This is the base of a precision linear stage, lying on a flat sole plate over granite. About its centre, M8 bolts go down into the granite at 165 mm to each side and at 130 and 390 mm to front and rear. Two beams 50 mm wide, with outer faces 490 mm apart, carry the guide rails; their seats lie 18 mm above the sole, and they must be held parallel. The rails' M5 screws come down through the beams, 212 mm from the centre line, 15 a side at 60 mm pitch, and reach 9 mm below the seats. End plates close the stage 930 mm apart, fixed 22 mm above the granite, which is 10 mm above the sole's top, by M6 screws on the centre line and at 100 and 200 mm to each side; the rear plate has none on the centre line. A nut housing 130 mm wide passes along the middle, 22 mm above the sole. End stops and a screw bearing also stand on the bed: the stops on M6 screws 50 mm to each side, at 311 and 327 mm to front and rear, and the bearing on two M5 screws 23 mm to each side, 445 mm to the front. Make 12 a year.

The beams need a flat seat and a straight edge to lie against. A 20 mm plate of 6061-T6, 490 × 930 mm, gets a rebate 50 mm wide and 2 mm deep along each side. The floor gives the 18 mm seat height, and the shoulders hold both beams parallel without dowels. Both rebates are milled in one clamping.

The rail screws end in this plate, so each one clamps rail, beam and bed together. Nine millimetres of M5 engagement is 1.8 diameters, sound in this alloy. The threads are 11 mm deep.

The top leaves 2 mm under the nut housing. The M8 heads are counterbored. Threads for the end stops (M6) and the screw's bearing (M5) are blind, so only the M8 holes break the underside, and each end has five M6 threads at mid-thickness for the end plates; the middle one at the rear stays empty.

The model, in build123d:

```python
"""Y bed."""

from functools import cache
from build123d import *

PITCH = {3: 0.5, 4: 0.7, 5: 0.8, 6: 1, 8: 1.25, 10: 1.5, 20: 2.5}
CORE = {3: 2.5, 4: 3.3, 5: 4.2, 6: 5, 8: 6.8, 10: 8.5, 20: 17.5}
CLEAR = {3: 3.4, 4: 4.5, 5: 5.5, 6: 6.6, 8: 9, 10: 11}
SINK = {3: (6.5, 3.4), 4: (8, 4.4), 5: (10, 5.4), 6: (11, 6.4), 8: (15, 8.6), 10: (18, 10.6)}
RAIL_PITCH = 60
OVERRUN = {"X": 8, "Y": 10, "Z": 3}
Y_LEN = 930
Y_W = 490
Y_SOLE_T = 12
Y_BED_T = 20
Y_LOW_SCREWS, Y_LOW_Z = (-200, -100, 0, 100, 200), 22
Y_BEAM_W = 50
Y_REBATE = 2
Y_RAIL_X = 212
Y_RAIL_HOLES = 15
Y_HOLD_X, Y_HOLD_Y = 165, (-390, -130, 130, 390)
Y_BUFFER = (20, 25, 6)
Y_BUFFER_X = 50
Y_STOP_SCREW_Y = (21, 37)
Y_TAIL_Y = -445
Y_TAIL_HOLES = 46
Y_CAR = -130
Y_HOUSING_L = 40
Y_RANGE = (-110, 370)
UP = Rot(0, 0, 0)
FRONT, BACK = Rot(90, 0, 0), Rot(-90, 0, 0)
HALF = Rot(0, 0, 180)
CUT = Mode.SUBTRACT


def pm(half, middle=0):
    return middle - half, middle + half


def row(count, pitch, middle=0):
    return [middle + (k - (count - 1) / 2) * pitch for k in range(count)]


def spots(way, xs=0, ys=0, zs=0):
    """A grid of places whose z axes point out of the face."""
    xs, ys, zs = (v if isinstance(v, (list, tuple)) else [v] for v in (xs, ys, zs))
    return [Pos(x, y, z) * way for x in xs for y in ys for z in zs]


def on(frames, places, lift=0):
    """The places of a pattern on each frame, lifted along their own axes."""
    frames = frames if isinstance(frames, list) else [frames]
    return [frame * place * Pos(0, 0, lift) for frame in frames for place in places]


def block(x, y, z, mode=Mode.ADD):
    with Locations((sum(x) / 2, sum(y) / 2, sum(z) / 2)):
        Box(abs(x[1] - x[0]), abs(y[1] - y[0]), abs(z[1] - z[0]), mode=mode)


def drill(places, d, depth):
    with Locations(*places):
        Hole(d / 2, depth)


def tap(places, m, depth):
    """Blind thread over a tap drill that runs three pitches deeper."""
    drill(places, m, depth)
    drill(places, CORE[m], depth + 3 * PITCH[m])


def counterbore(places, m, depth):
    with Locations(*places):
        CounterBoreHole(CLEAR[m] / 2, SINK[m][0] / 2, SINK[m][1], depth)


Y_HOLDS = spots(UP, pm(Y_HOLD_X), Y_HOLD_Y)
Y_END = Y_LEN / 2
Y_ENDS = (Y_RANGE[0] - OVERRUN["Y"], Y_RANGE[1] + OVERRUN["Y"])
Y_STOPS = [Pos(x, Y_CAR + end + way * (Y_HOUSING_L / 2 + Y_BUFFER[0])) * turn
           for end, way, turn in zip(Y_ENDS, (-1, 1), (HALF, UP)) for x in pm(Y_BUFFER_X)]
Y_STOP_SCREWS = spots(UP, 0, Y_STOP_SCREW_Y)
Y_TAIL_SCREWS = spots(UP, pm(Y_TAIL_HOLES / 2))


def both_ends(length, x, z):
    return spots(FRONT, x, -length / 2, z) + spots(BACK, x, length / 2, z)


@cache
def make_y_bed():
    top = Pos(0, 0, Y_BED_T)
    with BuildPart() as bed:
        block(pm(Y_W / 2), pm(Y_END), (0, Y_BED_T))
        counterbore(on(top, Y_HOLDS), 8, Y_BED_T)
        for side in (-1, 1):  # the beams lie against these shoulders
            block((side * (Y_W / 2 - Y_BEAM_W), side * Y_W / 2), pm(Y_END), (Y_BED_T - Y_REBATE, Y_BED_T), CUT)
        tap(spots(UP, pm(Y_RAIL_X), row(Y_RAIL_HOLES, RAIL_PITCH), Y_BED_T - Y_REBATE), 5, 11)
        tap(on(top, on(Y_STOPS, Y_STOP_SCREWS)), 6, 13.5)
        tap(on(top * Pos(0, Y_TAIL_Y), Y_TAIL_SCREWS), 5, 13)
        tap(both_ends(Y_LEN, Y_LOW_SCREWS, Y_LOW_Z - Y_SOLE_T), 6, 12)
    return bed.part


result = make_y_bed()
```
